A gas spring stands a truck's steering arm upright when the driver lets go. This pin joins the spring's upper end to the arm.

- Arm: a steel channel 70 mm wide outside, walls 4 mm, with an 8 mm hole through both.
- Spring eye: 10 mm wide, bore 8.1 mm, in the middle of the channel. Loose spacers with 8.2 mm bores fill each side.
- Force: 500 N, across the pin.
- The eye swings on the pin whenever the arm is tilted; the pin itself should stay still.
- It goes in from one side, past the spacers, and must not work out.
- It can be seen and touched: no sharp ends, no rust indoors.
- 300 a year.

Between the channel's walls the pin is a beam 66 mm long, loaded in the middle: 500 N x 66 / 4 = 8.3 N m. In a 7.94 mm shank that makes 168 MPa, which C45 carries without hardening. It is turned from bar and zinc plated.

The shank has 0.06 mm of play in the 8 mm holes, so it slides through wall, spacers and eye by hand. Only the last 3 mm under the head are 8.04 mm thick. A tap with a drift seats them in the first wall, and the pin no longer turns with the eye.

A 14 mm head, 4 mm high, stops it on one side. On the other, a groove for a circlip lies 1 mm beyond the wall. The ends are chamfered.

CAD program (CadQuery, mm):

```python
"""Strut pin."""

import cadquery as cq

STEM_W = 70
STRUT_PIN = 8
CIRCLIP = {8: (0.8, 7.6)}  # DIN 471: thickness, groove
PIN_PLAY = 0.06
PIN_HEAD = 4
PIN_SEAT, PIN_GRIP = 3, 0.04  # the pins of tiller and platform are tapped home with a drift


def groove(d, at):
    """A DIN 471 groove that starts at z = at and runs down."""
    t, floor = CIRCLIP[d]
    return cq.Workplane("XY", origin=(0, 0, at)).circle(d).circle(floor / 2).extrude(-(t + 0.1))


def pin_end(d, grip, end_float):
    return -grip - end_float - CIRCLIP[d][0] - 0.1 - max(2, d // 6)


def headed_pin(d, grip, end_float, head):
    """It slips in by hand, and its circlip keeps it in. It has a light seat under the head."""
    r, tight, end = (d - PIN_PLAY) / 2, (d + PIN_GRIP) / 2, pin_end(d, grip, end_float)
    return (
        cq.Workplane("XZ")
        .polyline([
            (0, end),
            (r - 0.8, end),
            (r, end + 0.8),
            (r, -PIN_SEAT - 1),
            (tight, -PIN_SEAT),
            (tight, 0),
            (head / 2, 0),
            (head / 2, PIN_HEAD - 0.5),
            (head / 2 - 0.5, PIN_HEAD),
            (0, PIN_HEAD),
        ])
        .close()
        .revolve(360, (0, 0, 0), (0, 1, 0))
        .cut(groove(d, -grip - end_float))
    )


result = headed_pin(STRUT_PIN, STEM_W, 1, 14)
```
